In a small robot arm, each main joint turns about a fixed post that hangs from the part above. Cables run through the post.

Heights count down from the mounting face above.

- Mounting face: centring bore 26 mm, 2.3 mm deep; four M4 threads on a 46 mm circle; 59 mm of room across
- Two angular contact bearings, 30 x 42 x 7 mm, at 8 to 15 and 23 to 30 mm, with a loose spacer between; inner rings 34.2 mm outside
- A ring nut M28 x 1, 7 mm long, clamps the inner rings from below
- A turning hub comes within 6 mm of the mounting face, between 38.5 and 52 mm in diameter
- The next link's floor lies at 38 mm
- Up to eight leads, 2 to 5 mm thick, which twist with the joint
- Tilting moment 80 N m when someone leans on the arm
- 600 a year, dry indoor use

The bore comes first: eight leads must twist in it, so it is 20 mm wide with chamfered mouths. That leaves a 5 mm wall under the bearings, and 4.8 mm in the undercut at the collar. At 80 N m the stress there is 80,000 / 2,015 mm³ = 40 MPa, little for C45 steel, which also gives hard-wearing threads and ground seats.

The spindle is turned, and the bearing seat ground. A 33.5 mm collar supports the upper inner ring without touching the outer one. The thread is smaller than the seat, so bearings slide over it unharmed, and a 2 mm relief ends it cleanly. Where the seat meets the collar, a grinding wheel cannot make a sharp corner, and the radius it leaves could hold the upper ring off the collar. So the seat ends there in an undercut, 2 mm wide and 0.2 mm deep. The undercut's own corner is turned with a radius of 0.4 mm at most: that rises 0.2 mm above the seat, and the ring's 0.3 mm chamfer clears it.

The flange is 58 mm across and 5 mm thick, which leaves 1 mm to the turning hub. Its four screws are countersunk, since heads would strike the hub. The pilot is 2 mm high in a 2.3 mm bore, so only the flange bears and the axis stands square. The whole spindle is 39 mm long and ends 1 mm above the next link's floor.

The part in OpenSCAD (millimetres):

```openscad
// Joint spindle. z runs up, and the mounting face lies at z = 34.5.

$fn = 180;
eps = 0.01;

LEAD_IN = 0.5;
CLEAR = 4.5;
SUNK_HEAD = 2.24;

bearing = [30, 42, 7];
first = 4.5;
spacer = 8;
thread = 28;
end = -2.5;
bore = 20;
collar = 33.5;
flange = 58;
flange_t = 5;
pilot = 26;
pilot_h = 2;
circle_d = 46;
screw = 4;
seat = 34.5;

RELIEF = 2;
SLIP_FIT = 0.04;
UNDERCUT = [2, 0.2];  // width and depth, where the ground seat meets the collar; corner radius 0.4 at most

// Places on a bolt circle about z.
module bolt_circle(d, count = 4) {
    for (k = [0 : count - 1])
        rotate([0, 0, (k + 0.5) * 360 / count])
            translate([d / 2, 0, 0])
                children();
}

// Cutter for a sunk screw, from its head at z = 0 down to -depth.
module countersink(d, depth) {
    head = SUNK_HEAD * d / 2;
    hole = CLEAR / 2;
    rotate_extrude()
        polygon([
            [0, eps], [head, eps], [head, 0], [hole, hole - head],
            [hole, -depth - eps], [0, -depth - eps]
        ]);
}

// Height of the upper bearing's top.
last_bearing = first + 2 * bearing[2] + spacer;

module spindle_profile() {
    r = bearing[0] / 2;
    thread_r = thread / 2;
    bore_r = bore / 2;
    pilot_r = (pilot - SLIP_FIT) / 2;
    c = LEAD_IN;
    step = first + c;
    under = seat - flange_t;
    top = seat + pilot_h;
    root = thread_r - 0.75;

    polygon([
        [bore_r + c, end],
        [root, end],
        [thread_r, end + 0.75],
        [thread_r, step - RELIEF],
        [root, step - RELIEF],
        [root, step],
        [r - c, step],
        [r, step + c],
        [r, last_bearing - UNDERCUT[0]],
        [r - UNDERCUT[1], last_bearing - UNDERCUT[0]],
        [r - UNDERCUT[1], last_bearing],
        [collar / 2, last_bearing],
        [collar / 2, under],
        [flange / 2, under],
        [flange / 2, seat],
        [pilot_r, seat],
        [pilot_r, top - c],
        [pilot_r - c, top],
        [bore_r + 2 * c, top],
        [bore_r, top - 2 * c],
        [bore_r, end + c]
    ]);
}

difference() {
    rotate_extrude()
        spindle_profile();
    translate([0, 0, seat - flange_t])
        bolt_circle(circle_d)
            rotate([180, 0, 0])
                countersink(screw, flange_t);
}
```
